Lower half of a survey drone's hull. Datum: rotor centre; y aft, z up from the hull's seam.

- Upper half: eight 6 mm bosses end at z = 11, at (±41, -153), (±118, ±21), (±77, 77).
- Frame: six M3 threads face down at z = -27.5, radius 137, every 60° from x.
- Arm roots, 44 mm wide, same angles, start at radius 175.5 at the seam and further out below it. When the arms fold down, the roots' lower edges swing in to radius 172 at z = -4.
- Leg hinges, 30.5 mm thick about y = 0, pass down at x = ±55 to ±92.
- Payload posts at (±26, -86), (±26, -22): 6 mm spigots bear on the frame at z = -69.5, 9 mm shoulders at z = -75.
- Payload rail's top: z = -97.
- Power board, 84 x 64 at (0, 52), comes out downward.
- Payload lead (0, -54); 13 mm camera (0, 112); M7 switch (30, 108); two 20 mm forward sensors, x = ±23.5, z = -49.5.
- Battery latch, 35 wide, leaves at the tail, z = -1 to -8.
- Carries no flight loads. Light rain. 500 yearly.

So many openings and fixing points in one curved skin call for a moulding. I choose ASA for sunlight and a 1.7 mm wall, since the frame carries the flight loads.

Nearly everything faces up or down, so the tool opens vertically. Only the two forward sensor holes need slides. Window edges lean, so that the tool's halves shut on each other without scraping.

Eight screw wells rise to the upper half's bosses and end in collars that centre them. Six more seats meet the frame at z = -27.5. At the payload posts the seats stop at z = -70, half a millimetre short of the frame, so the posts clamp metal on metal and never squeeze the plastic.

The belly lies at z = -75, 22 mm above the rail. A bay across the hull houses the leg hinges, with openings 50 x 31.5 mm. The rear opening is 88 x 69 mm, enough for the power board, with four bosses round it for a hatch.

The model, in build123d:

```python
"""Lower shell."""

import functools
import math
from build123d import *
from build123d.topology.shape_core import SkipClean

COVE = 1
SHUT_OFF = 3.5  # lean of a window's edge where cavity and core shut on each other
ARM_ANGLES = range(0, 360, 60)
ARM_RISE = 18
RISE = math.radians(ARM_RISE)
SEAM_Z = 350
WALL = 1.7
HULL_HALF_W, HULL_HALF_L, CROWN, KEEL = 90, 166, 58, 60  # the tail mirrors the nose
SIDE_SHOULDER = [(40, 38, 46, 36), (115, 30, 37, 36), (190, 23.6, 14, 28)]  # radius, half width, below, above
CORNER_SHOULDER = [(70, 34, 40, 48), (130, 28.5, 32, 39), (190, 23.6, 14, 24)]
SHOULDER_BLEND = 16
MOUTH_R = 175
BELLY = -75
CHIN_PLAN = [(44, -143), (64, -98), (64, 95), (44, 132)]
CHIN_LEAN, CHIN_CORNER, CHIN_EDGE, CHIN_TOP = 9, 24, 7, -14
LEG_BAY = [(-58, 180, 46), (-24, 232, 49)]  # height, length, width
SENSOR_X, SENSOR_Z, SENSOR_FACE, SENSOR_PAD, SENSOR_DIP = 23.5, -49.5, -149, 30, 1
BEZEL_BODY = 20
WELLS = [(s * x, y) for s in (1, -1) for x, y in ((41, -153), (118, -21), (118, 21), (77, 77))]
WELL_TOP, WELL_FLOOR, WELL_D = 11, 2.4, 6.6
BOSS_D = 6
PILOT_D = 2.4
M3_CLEAR = 3.4
HULL_SCREW_R, PAYLOAD_WAY = 137, 16  # a screw into each arm bracket; the hole that the payload's plug passes
FLOW_AT = (0, 112)
SWITCH_AT = (30, 108)
HATCH_Y = 53.5
HATCH_WAY = (88, 69)
HATCH_SCREWS, HATCH_BOSS_H = (99, 48), 9
PLATE_T = 2
LOWER_PLATE_Z = 320.5
MOUNT_POSTS = [(s * 26, y) for s in (1, -1) for y in (-86, -22)]
BEAM_T = 3
BEAM_GAP = 24.5
PADDLE = (35, 16)
PAYLOAD_Y = -47
MOUNT_STANDOFF_L = 40
SPIGOT_D = 6  # passes the hull and bears on the standoff
CONTACT_Y = -7
ALONG_Y = Plane((0, 0, 0), (0, 1, 0), (0, 0, 1))
SENSOR_PLANE = Plane((0, SENSOR_FACE, SENSOR_Z), (1, 0, 0), (0, -1, -math.tan(math.radians(SENSOR_DIP))))


def polar(radius, angle):
    return radius * math.cos(math.radians(angle)), radius * math.sin(math.radians(angle))


def corners(width, length, x=0, y=0):
    return [(x + sx * width / 2, y + sy * length / 2) for sx in (1, -1) for sy in (1, -1)]


def mirrored(half):
    """A whole outline from the points of its +x half."""
    return [*half, *((-x, y) for x, y in reversed(half))]


def oval(x, half, below, above, across, high):
    """A section across X, widest at z = 0. The powers across and high say how full it is: 2 is an ellipse."""
    points = []
    for k in range(32):
        c, s = polar(1, k * 360 / 32 - 90)
        inner, outer = 0, 1.5
        for _ in range(30):
            middle = (inner + outer) / 2
            inner, outer = (middle, outer) if abs(middle * c) ** across + abs(middle * s) ** high < 1 else (inner, middle)
        v = inner * s
        points.append(Vector(x, half * inner * c, v * (above + below + (above - below) * v) / 2))
    return Face(Wire(Edge.make_spline(points, periodic=True, parameters=list(range(33)))))


def lofted(sections, ruled=False):
    return Solid.make_loft([s.outer_wire() for s in sections], ruled)


def pin(x, y, z0, z1, d, draft=1.0):
    """An upright boss or cored hole, d across at z0; it narrows toward z1 by the draft."""
    tip = d - 2 * abs(z1 - z0) * math.tan(math.radians(draft))
    return Solid.make_cone(d / 2, tip / 2, abs(z1 - z0), Plane((x, y, z0), z_dir=(0, 0, z1 - z0)))


def pad(x, y, z0, z1, width, length, radius=0.0, draft=1.0, turn=0.0):
    """An upright rib or pocket, width x length at z0; it narrows toward z1 by the draft."""
    with BuildPart() as block:
        with BuildSketch(Plane.XY.offset(z0)), Locations((x, y)):
            RectangleRounded(width, length, radius, rotation=turn) if radius else Rectangle(width, length, rotation=turn)
        extrude(amount=abs(z1 - z0), dir=(0, 0, math.copysign(1, z1 - z0)), taper=draft)
    return block.part.solid()


def hole(at, along, d, depth):
    return Solid.make_cylinder(d / 2, depth, Plane(at, z_dir=along))


def hull_section(y, inset):
    """Half width, keel and crown of the bare hull at y."""
    full = 1 - abs(y / (HULL_HALF_L - inset)) ** 3
    return (HULL_HALF_W - inset) * full**0.22, (KEEL - inset) * full**0.46, (CROWN - inset) * full**0.5


def sensor_pad(inset):
    with BuildPart() as boss:
        with BuildSketch(SENSOR_PLANE.offset(-inset)) as face:
            half, low = SENSOR_X + SENSOR_PAD / 2 - inset, inset - SENSOR_PAD / 2
            Polygon(*mirrored([(half - 0.5, low), (half + 1, CHIN_TOP - SENSOR_Z - 4)]), align=None)
            fillet(face.vertices().group_by(Axis.Y)[0], -low - 1)
        extrude(amount=-24, taper=-2)
        if inset:
            fillet(boss.faces().sort_by(Axis.Y)[0].edges().sort_by(Axis.Z)[:-1], COVE)
    return boss.part


def chin(inset):
    with BuildPart() as tub:
        with BuildSketch(Plane.XY.offset(BELLY + inset)) as plan:
            Polygon(*mirrored(CHIN_PLAN), align=None)
            fillet(plan.vertices(), CHIN_CORNER)
            if inset:
                offset(amount=-inset * 0.86)
        extrude(amount=CHIN_TOP - BELLY - inset, taper=-CHIN_LEAN)
        fillet(tub.faces().sort_by(Axis.Z)[0].edges(), CHIN_EDGE - inset)
    return tub.part


def leg_bay(inset):
    with BuildPart() as bay:
        for z, length, width in LEG_BAY:
            with BuildSketch(Plane.XY.offset(z + inset)):
                RectangleRounded(length - inset, width - 2 * inset, 18 - inset)
        loft(ruled=True)
        fillet(bay.faces().sort_by(Axis.Z)[0].edges(), 6 - inset)
    return bay.part


@functools.cache
def hull(inset=0.0):
    """The hull with its six blended shoulders; with an inset, the room inside it."""
    stations = [(HULL_HALF_L - inset) * math.sin(math.radians(a)) for a in (-88.5 + 177 * k / 26 for k in range(27))]
    with BuildPart() as form:
        loft([ALONG_Y * oval(y, *hull_section(y, inset), 4.4, 2) for y in stations])
        for rows, angles in ((SIDE_SHOULDER, (0, 180)), (CORNER_SHOULDER, (60, 120, 240, 300))):
            shoulder = lofted([oval(r, half - inset, below - inset, above - inset, 7, 2.3) for r, half, below, above in rows])
            add([shoulder.rotate(Axis.Z, a) for a in angles])
        flowing = [f.edges() for f in form.faces() if f.geom_type != GeomType.PLANE]
        fillet([e for e in form.edges() if sum(e in rim for rim in flowing) == 2], SHOULDER_BLEND + inset)
    return form.part.solid()


def mouths(side):
    """What lies beyond the shoulders' ends: square to the arm above the seam, nearly upright below it."""
    back = 45 * math.tan(RISE if side > 0 else math.radians(SHUT_OFF))
    wedge = Face(Wire.make_polygon([(MOUTH_R + back / 9, 35, -5 * side), (215, 35, -5 * side), (215, 35, 45 * side), (MOUTH_R - back, 35, 45 * side)]))
    return [Solid.extrude(wedge, (0, -70, 0)).rotate(Axis.Z, a) for a in ARM_ANGLES]


@functools.cache
def hull_half(side, inset=0.0):
    """The part of the hull, or of its room, above (1) or below (-1) the seam. Leg bay, chin and sensor pad join the lower skin in a cove."""
    with SkipClean():
        half = hull(inset).split(Plane.XY, Keep.TOP if side > 0 else Keep.BOTTOM).cut(*mouths(side))
        if side > 0:
            return half.solid()
        belly = [leg_bay(inset), chin(inset), sensor_pad(inset)]
        lower = half.fuse(*belly).solid()
        return lower if inset else lower.fillet(COVE, new_edges(half, *belly, combined=lower))


def walled(skin, room):
    """The wall between a half of the hull and its room, closed by rims at the seam and the mouths."""

    def is_open(face):
        return face.geom_type == GeomType.PLANE and (abs(face.center().Z) < 1e-4 or math.hypot(face.center().X, face.center().Y) > HULL_HALF_L + 1)

    openings = [f for f in room.faces() if is_open(f)]
    rims = [rim for f in skin.faces() if is_open(f) for rim in Compound([f]).cut(*openings).faces()]
    return Solid(Shell(rims + [f for s in (skin, room) for f in s.faces() if not is_open(f)]))


HULL_SCREWS, HULL_SEAT = [polar(HULL_SCREW_R, a) for a in ARM_ANGLES], LOWER_PLATE_Z + PLATE_T - SEAM_Z


def shell_wells():
    """Screw wells; each ends in a collar that takes a boss of the canopy."""
    return [pin(x, y, WELL_TOP + 1.5, -70, WELL_D + 2.8, -0.7).cut(pin(x, y, WELL_TOP, WELL_TOP + 2, BOSS_D + 0.3, -8)) for x, y in WELLS]


def shell_windows():
    """Screw holes, the leg openings, and the openings for hatch, mount, flow camera and safety switch."""
    wells = [pin(x, y, top - WELL_FLOOR, -80, WELL_D, -0.7).fuse(pin(x, y, top - WELL_FLOOR, top + 1, M3_CLEAR, 0.5)) for places, top in ((WELLS, WELL_TOP), (HULL_SCREWS, HULL_SEAT)) for x, y in places]
    legs = [pad(s * 70, 0, -36, -80, 50, BEAM_GAP + 2 * BEAM_T + 1, 2, -0.6) for s in (1, -1)]
    holes = [(*p, SPIGOT_D + 0.3) for p in MOUNT_POSTS] + [(0, PAYLOAD_Y + CONTACT_Y, PAYLOAD_WAY - 0.2), (*FLOW_AT, 14), (*SWITCH_AT, 7.2)]
    pilots = [pin(x, y, BELLY - 1, BELLY + HATCH_BOSS_H + 1, PILOT_D + 0.1, 0.5) for x, y in corners(*HATCH_SCREWS, 0, HATCH_Y)]
    return [*wells, *legs, *pilots, pad(0, HATCH_Y, BELLY + 4, BELLY - 1, *HATCH_WAY, 4, -1), *(pin(x, y, BELLY + 7, BELLY - 1, d, -1) for x, y, d in holes)]


def sensor_holes():
    return [hole((s * SENSOR_X, SENSOR_FACE - 1, SENSOR_Z), (0, 1, 0), BEZEL_BODY + 0.2, WALL + 2) for s in (1, -1)]


def latch_notch():
    return pad(0, HULL_HALF_L, -9, 1, PADDLE[0] + 2, 24, 2, -SHUT_OFF)


@functools.cache
def shell_room():
    seats = [pin(x, y, LOWER_PLATE_Z - MOUNT_STANDOFF_L - SEAM_Z - 0.5, BELLY, SPIGOT_D + 3, -1) for x, y in MOUNT_POSTS]
    seats += [pin(x, y, HULL_SEAT, -45, WELL_D + 2.8, -0.7) for x, y in HULL_SCREWS]
    seats += [pin(x, y, BELLY + HATCH_BOSS_H, BELLY, BOSS_D, -1) for x, y in corners(*HATCH_SCREWS, 0, HATCH_Y)]
    return hull_half(-1, WALL).cut(*shell_wells(), *seats)


def well_tops():
    return [well.split(Plane.XY, Keep.TOP) for well in shell_wells()]


wall, tops, cuts = walled(hull_half(-1), shell_room()), well_tops(), [latch_notch(), *sensor_holes(), *shell_windows()]
with SkipClean(), BuildPart() as shell:
    add(wall, clean=False)
    add(tops, clean=False)
    add(cuts, mode=Mode.SUBTRACT, clean=False)

result = shell.part
```
